We need 300 work tables a year for a drilling and milling machine, each holding up to 100 kg with a 600 x 200 mm footprint by clamps for 14 mm T-slots, under chips, oil, 1.5 kN of cutting force from the side and 5 kN of drill thrust from above. It travels 500 mm along a slide 444 long and 240 wide, whose flat top is the datum and whose 55-degree slot takes a way 142 wide at the root and 18 deep. Each end carries a bracket on M8 screws 22 deep and 6 mm dowels 14 deep: on the left 24 above the datum, screws at the middle and 50 either side, dowels 25 either side; on the right 26 above it, screws 81 and 16 in front and 49 behind, dowels 48 in front and 16 behind. Adjustable stops clamp along the front side, 21 above the datum, by flat nuts in a 10 mm T-slot, with a foot 16 wide and 5.5 thick and a tongue 3.5 high.

Cast iron suits a heavy plate that slides on its own ways, and sand casting gives the hollows cheaply. The top is 900 x 240 mm, with five T-slots 44 apart.

The slots are 23.5 deep, so if they ran out at the ends they would cut into the bracket screws. They stop instead in two cross troughs, 26 deep, where T-nuts drop in and chips collect. Beyond each trough 35 mm of solid iron remains for the threads. Between the troughs 680 mm stay flat, enough for the 600 mm footprint.

The plate is 44 thick over the slide. Underneath, the dovetail is hollowed to 38 below the top, which saves weight and leaves 14.5 mm under the slots. The way hangs clear in its slot, so the table rests on the slide's flat top either side of slot and gib, 155 mm apart. Even a strip 100 mm long and 14.5 thick, resting freely across that gap, takes the drill's 5 kN at 55 MPa, which grey iron bears. A small T-slot along the whole front side lets the stops be set anywhere. The slot lips and most outer edges are chamfered 0.5, because hands and work pass over them.

The part in CadQuery (millimetres):

```python
"""Table. z = 0 is its top; the slide's flat top, the brief's datum, lies at z = -44."""

import math
import cadquery as cq

TABLE_EDGE = 0.5
DRAFT = 1
CAST_RADIUS = 5
STOCK = 5
DOWEL = (6, 24, 14)
FLANK = math.tan(math.radians(35))
LONG_WAY = (71, 18, 444)
WAY_RELIEF = 1.5
TABLE_LENGTH, TABLE_WIDTH, TABLE_THICK = 900, 240, 44
SLOT_PITCH, SLOT_COUNT = 44, 5
TABLE_SLOT, DOG_SLOT = (14, 14, 24, 23.5), (10, 4, 17, 10)  # throat, neck, head room, floor; the first is T-slot 14 to ISO 299
TABLE_RELIEF = 38
TROUGH_Y, TROUGH_HALF, TROUGH_DEPTH = (340, 415), 102, 26
DOG_Z = -23
LONG_SCREW_Z = -86
LONG_DOWELS = [(x, 66) for x in (-25, 25)]
LONG_BRACKET_SCREWS = [(x, 66) for x in (-50, 0, 50)]
FEED_PLATE_SCREWS = [(x, 68) for x in (-81, -16, 49)]
FEED_DOWELS = [(x, 68) for x in (-48, 16)]
DOWN, REAR, FRONT, LEFT, RIGHT = (0, 0, -1), (1, 0, 0), (-1, 0, 0), (0, 1, 0), (0, -1, 0)

LEFT_END = cq.Plane((0, TABLE_LENGTH / 2, LONG_SCREW_Z), FRONT, LEFT)
RIGHT_END = cq.Plane((0, -TABLE_LENGTH / 2, LONG_SCREW_Z), REAR, RIGHT)


def tee_slot(throat, neck, room, floor):
    """The section of a T-slot with broken lips as (across, height), from a little above its face."""
    return both_sides([(throat / 2 + TABLE_EDGE + 1, 1), (throat / 2, -TABLE_EDGE), (throat / 2, -neck), (room / 2, -neck), (room / 2, -floor)])


def both_sides(half):
    return [*half, *((-u, v) for u, v in reversed(half))]


half, end = TABLE_WIDTH / 2, TABLE_LENGTH / 2
root, depth, _ = LONG_WAY
crest = root + FLANK * (depth - WAY_RELIEF)
sole = -TABLE_THICK - depth

# The section, with the dovetail way below and the relief at its root
section = both_sides([
    (half - 1, 0),
    (half, -1),
    (half, -TABLE_THICK + TABLE_EDGE),
    (half - TABLE_EDGE, -TABLE_THICK),
    (root + 2, -TABLE_THICK),
    (root + 2, -TABLE_THICK + WAY_RELIEF),
    (root - FLANK * WAY_RELIEF, -TABLE_THICK + WAY_RELIEF),
    (crest, sole + WAY_RELIEF),
    (crest, sole + TABLE_EDGE),
    (crest - TABLE_EDGE, sole),
])
table = cq.Workplane("XZ").polyline(section).close().extrude(end, both=True)

# The ends and the corners
limits = cq.Workplane("XY", origin=(0, 0, sole)).box(TABLE_WIDTH, TABLE_LENGTH, -sole, centered=(True, True, False))
table = table.intersect(limits.edges("|X").chamfer(TABLE_EDGE)).intersect(limits.edges("|Z").chamfer(TABLE_EDGE))

# The cast relief underneath
relief = (
    cq.Workplane("XY", origin=(0, 0, sole - STOCK))
    .placeSketch(cq.Sketch().rect(2 * 53, TABLE_LENGTH - 2 * 20).vertices().fillet(12))
    .extrude(-TABLE_RELIEF - sole + STOCK, taper=2 * DRAFT)
    .faces(">Z").edges().fillet(CAST_RADIUS)
)
table = table.cut(relief)

# The chip troughs
trough_outline = cq.Sketch().rect(2 * TROUGH_HALF, TROUGH_Y[1] - TROUGH_Y[0]).vertices().fillet(5)
for side in (-1, 1):
    trough = (
        cq.Workplane(cq.Plane((0, side * sum(TROUGH_Y) / 2, STOCK), REAR, DOWN))
        .placeSketch(trough_outline)
        .extrude(STOCK + TROUGH_DEPTH, taper=2 * DRAFT)
        .faces("<Z").edges().fillet(2)
    )
    table = table.cut(trough)

# The T-slots, from trough to trough
slot = cq.Workplane("XZ").polyline(tee_slot(*TABLE_SLOT)).close().extrude(TROUGH_Y[0] + 10, both=True)
for k in range(SLOT_COUNT):
    table = table.cut(slot.translate((SLOT_PITCH * (k - (SLOT_COUNT - 1) / 2), 0, 0)))

# The slot for the dogs, along the front
dog_slot = (
    cq.Workplane("XZ")
    .polyline([(-half - height, DOG_Z + z) for z, height in tee_slot(*DOG_SLOT)])
    .close()
    .extrude(end + 1, both=True)
)
table = table.cut(dog_slot)

# Screws and dowels in the ends
for face, screws, dowels in ((LEFT_END, LONG_BRACKET_SCREWS, LONG_DOWELS), (RIGHT_END, FEED_PLATE_SCREWS, FEED_DOWELS)):
    table = (
        table.copyWorkplane(cq.Workplane(face))
        .pushPoints(screws).hole(8, 22)
        .pushPoints(dowels).hole(DOWEL[0], DOWEL[2] + 1)
    )

result = table
```
